A plastic instrument cover has to be joined to a metal floor plate by small blocks inside its lower edge.

- The plate is 6.35 thick; an M4 x 16 screw comes up through it.
- The cover's wall stands upright, 8 mm in front of that screw's axis. An M4 x 16 screw comes in through the wall, level, 6 mm above the plate and 6 mm to one side of the first screw.
- Some blocks only back the wall against a push and have no second screw. All should be one piece.
- If someone lifts the 25 kg instrument by its cover and two blocks take it all, each sees about 120 N upward at the wall.
- Dry indoor use; 2,400 a year.

Two threads at right angles in a small solid are all that is needed, so I saw the block from aluminium bar and drill and tap it. There is nothing to mill.

It measures 20 x 16 x 12. The 16 mm depth puts the front face 8 mm from the upright screw, against the wall. The 12 mm height centres the level thread 6 mm above the plate. The two threads cross 6 mm apart, which leaves 2 mm of metal between the 4 mm bores, so both can run right through and no blind tapping is needed.

A lift of 120 N at the level screw tips the block over its nearer end, which is 4 mm from the upright screw and 10 mm from the level one, and pulls the upright screw with 120 x 10 / 4 = 300 N. Tipping about the back edge would take less, 120 x 16 / 8 = 240 N. That is light for an M4 thread with over 9 mm of engagement. Where the wall is only backed, the second thread stays empty.

The model, in build123d:

```python
"""Fixing block. Screwed to the floor plate; some take the cover's screws, the others only back its wall.

The origin is the middle of the underside, on the plate, 6 mm beside the upright screw; the cover's wall is on the +y side.
"""

from build123d import *

BLOCK = (20, 16, 12)
BLOCK_SCREW_X = -6
LOW = (Align.CENTER, Align.CENTER, Align.MIN)
HIGH = (Align.CENTER, Align.CENTER, Align.MAX)
UP = (0, 0, 1)
BACK = (0, 1, 0)


def facing(x, y, z, way=UP):
    """A place whose z axis points this way."""
    return Plane((x, y, z), z_dir=way).location


def bores(places, d, depth=400, sink=0):
    """Holes, to be subtracted; each goes down from its place. sink: the diameter of a countersink."""
    with BuildPart(mode=Mode.PRIVATE) as p:
        Cylinder(d / 2, depth, align=HIGH)
        if sink:
            Cone(d / 2, sink / 2, (sink - d) / 2, align=HIGH)
    return [(place if isinstance(place, Location) else Pos(*place)) * p.part for place in places]


with BuildPart() as p:
    Box(*BLOCK, align=LOW)
    add(bores([(BLOCK_SCREW_X, 0, BLOCK[2]), facing(0, BLOCK[1] / 2, BLOCK[2] / 2, BACK)], 4), mode=Mode.SUBTRACT)

result = p.part
```
